The air cylinder that tilts a wafer-cassette cradle hangs by its rear eye, 16 mm wide, on an 8 mm steel pin between two aluminium plates 38 mm apart. We need a spacer for each side of the eye that keeps it within 0.5 mm of the middle while the cylinder rocks about 4° on every swing; the pin takes the 165 N thrust, so the spacers feel only stray side force, and the cylinder's end cap, which is wider than the eye, begins 12 mm from the pin's axis. They run without oil in a cleanroom at 20 to 25 °C, and we use 200 a year.

Between the eye and each plate there is (38 − 16) / 2 = 11 mm. A sleeve 10.8 mm long fills that with 0.2 mm of play, so the eye rocks freely yet cannot wander more than 0.2 mm from the middle.

The sleeve is acetal, because it rubs on the pin, the eye and the plate and gets no oil. Turning and reaming from bar suits a plain ring, and 200 a year would not repay a mould.

The bore is 8.2 mm, loose on the pin, since the pin carries the thrust and the sleeve only has to stay on it. The outside is 14 mm. That gives a 2.9 mm wide ring to bear on each face, and stays 5 mm clear of the cylinder's end cap.

The model, in OpenSCAD:

```openscad
// Hanger sleeve.

$fn = 96;

HANGER_Y = 23;
HANGER_T = 8;
HANGER_SLEEVE_D = 14;
EYE_W = 16;
EYE_HOLE = 8;

eps = 0.01;

d = HANGER_SLEEVE_D;
bore = EYE_HOLE + 0.2;
length = HANGER_Y - HANGER_T / 2 - EYE_W / 2 - 0.2;

difference() {
    cylinder(d = d, h = length);
    translate([0, 0, -eps])
        cylinder(d = bore, h = length + 2 * eps);
}
```
